Datum: robot centre on the floor; front is −y, millimetres.
- Closes the front underside of a round floor robot and carries its 400 g battery.
- Chassis floor at z 19.5, with holes for 2.9 screws at (−38, −135), (72, −125), (98, −95), (−68, −76), (±62, −56).
- Battery: x −52.5 to 82.5, y −105 to −67, underside z 13.6.
- Caster, 37 across, swivels at (0, −130).
- Looking down: sensors 18 × 7 at (±37, −154) and 10 across at (42, −128); speaker at (107, −107).
- Side brush: its shaft swings 44.4 from (−82, −122), between 151° and 201°. The tufts' tops fall from z 11.3 at radius 28 to 1.5 at 73; the brush lifts by 5.
- A roller guard starts at y −44.5.
- Drive wheels: inner faces at x ±109.5; they reach forward to y −46.3 when they drop.
- At least 10 above the floor; rug edges, grit, damp.
- 50,000 a year.

I make the cover a shallow ABS tray with a 2 mm skin at z 11. It is flat in the middle and curves up to 18.6 at its rim, so that it slides onto rug edges. Its edges turn up to the chassis floor, also round the openings for brush, caster and sensors, to keep grit out of the battery's space.

The side brush decides the largest cut-out. Raised by 5 mm, the tufts' tops are at 10.6 where they are 54 mm from the shaft, just under the skin; nearer in they would hit it. So I cut away everything within 54 mm of the shaft's whole path.

The caster gets a 39 mm hole, 1 mm clear all round. The sensors look through openings, and the speaker through seven 3 mm holes. In the bare skin these seven would let grit and damp in to the battery, so a collar stands round them, 17 mm inside and 2 mm thick, from the skin up to the chassis floor at z 19.5.

Three low ribs carry the battery at z 13.6. The six screws sit in wells whose seats are at z 17.5, so no head scrapes the floor, and the battery can be changed by taking off the side brush and this one piece.

The model, in CadQuery:

```python
"""Bottom cover."""

from math import asin, cos, degrees, radians, sin
import cadquery as cq

DRAFT = 0.6
SCREW = {"pilot": 2.35, "boss": 6, "hole": 3.2, "depth": 9}        # thread-forming, 2.9
BELLY, BELLY_FLAT_R, BELLY_R, BELLY_EDGE = 11, 125, 168, 18.6
BELLY_END = -46  # the bottom cover's rear edge
UNDER = 19.5
BELLY_SCREWS = [(-38, -135), (72, -125), (98, -95), (-68, -76), (62, -56), (-62, -56)]
PINION = 12
SIDE_MODULE, SIDE_CLUSTER, BRUSH_GEAR = 0.6, 36, 40
SIDE_STEP = SIDE_MODULE * (PINION + SIDE_CLUSTER) / 2
CASTER_Y = -130
CASTER_CUP_D = 37
SIDE_PIVOT, SIDE_HEADING, SIDE_SWING = (-82, -122), 151, 50
SIDE_ARM = 2 * SIDE_STEP + SIDE_MODULE * (PINION + BRUSH_GEAR) / 2
CLIFF = (18, 7)
FRONT_CLIFFS = [(37, -154), (-37, -154)]
CARPET_SENSOR = (42, -128)
SPEAKER = (107, -107)
BATTERY_Z = (13.6, 51.6)


def polar(r, angle, centre=(0, 0)):
    return centre[0] + r * cos(radians(angle)), centre[1] + r * sin(radians(angle))


def disc(d, centres, start, end, draft=DRAFT):
    """Discs about their centres, true to size at start and narrowing by the draft toward end."""
    return (
        cq.Workplane("XY", origin=(0, 0, start))
        .pushPoints(centres)
        .circle(d / 2)
        .extrude(end - start, taper=draft)
    )


def belly(inset=0):
    """The robot's underside as a solid: flat in the middle, rising in an arc to the rim."""
    rise = BELLY_EDGE - BELLY
    r = ((BELLY_R - BELLY_FLAT_R) ** 2 + rise ** 2) / (2 * rise)
    centre, end = (BELLY_FLAT_R, BELLY + r), degrees(asin((BELLY_R - BELLY_FLAT_R) / r))
    middle, rim = [polar(r - inset, a - 90, centre) for a in (end / 2, end)]
    return (
        cq.Workplane("XZ")
        .moveTo(0, BELLY + inset)
        .lineTo(BELLY_FLAT_R, BELLY + inset)
        .threePointArc(middle, rim)
        .lineTo(rim[0], 24)
        .lineTo(0, 24)
        .close()
        .revolve(360, (0, 0, 0), (0, 1, 0))
    )


def brush_path(r, start, end):
    """What a circle about the side brush's shaft covers while the arm swings out."""
    shaft = [polar(SIDE_ARM, SIDE_HEADING + SIDE_SWING * f, SIDE_PIVOT) for f in (0, 0.5, 1)]
    return (
        cq.Workplane("XY", origin=(0, 0, start))
        .polyline(shaft)
        .close()
        .offset2D(r)
        .extrude(end - start, taper=-DRAFT)
    )


def cliff_windows(grow, start, end):
    windows = (
        cq.Sketch()
        .push(FRONT_CLIFFS)
        .rect(*[v + 2 * grow for v in CLIFF])
        .reset()
        .vertices()
        .fillet(3 + grow)
    )
    return (
        cq.Workplane("XY", origin=(0, 0, start))
        .placeSketch(windows)
        .extrude(end - start, taper=-DRAFT)
    )


def keep(grow, start, end):
    """The cover's outline less its holes, with every wall moved in by grow."""
    rear, front = [
        cq.Workplane("XY", origin=(0, 0, start))
        .moveTo(0, (y - 180) / 2)
        .rect(2 * (x - grow), y + 180 - 2 * grow)
        .extrude(end - start, taper=DRAFT)
        for x, y in ((107, BELLY_END), (180, -67))
    ]
    return (
        rear.union(front)
        .intersect(disc(350 - 18 * grow / 2, [(0, 0)], start, end))
        .cut(brush_path(54 + grow, start, end))
        .cut(disc(CASTER_CUP_D + 2 + 2 * grow, [(0, CASTER_Y)], start, end, -DRAFT))
        .cut(disc(9 + 2 * grow, [CARPET_SENSOR], start, end, -DRAFT))
        .cut(cliff_windows(grow, start, end))
    )


cover = belly().intersect(keep(0, UNDER, BELLY - 1))
cover = cover.cut(belly(2).intersect(keep(2, UNDER + 1, BELLY)))
cover = cover.union(belly(1).intersect(disc(10, BELLY_SCREWS, UNDER, BELLY, -DRAFT)))

# keeps what enters the speaker's holes from the battery
speaker_ring = disc(21, [SPEAKER], UNDER, BELLY, -DRAFT).cut(disc(17, [SPEAKER], UNDER, BELLY))
cover = cover.union(belly(1).intersect(speaker_ring))

cover = cover.cut(disc(6.6, BELLY_SCREWS, BELLY, UNDER - 2))
cover = cover.cut(disc(SCREW["hole"], BELLY_SCREWS, UNDER - 2, UNDER, 0))

speaker_grille = [SPEAKER, *[polar(6.5, a, SPEAKER) for a in range(0, 360, 60)]]
cover = cover.cut(disc(3, speaker_grille, BELLY, UNDER))

# the battery lies on these
ribs = (
    cq.Workplane("XY", origin=(0, 0, BELLY + 1.5))
    .pushPoints([(x, -84) for x in (-35, 15, 65)])
    .rect(2, 26)
    .extrude(BATTERY_Z[0] - BELLY - 1.5)
)
cover = cover.union(ribs)

result = cover
```
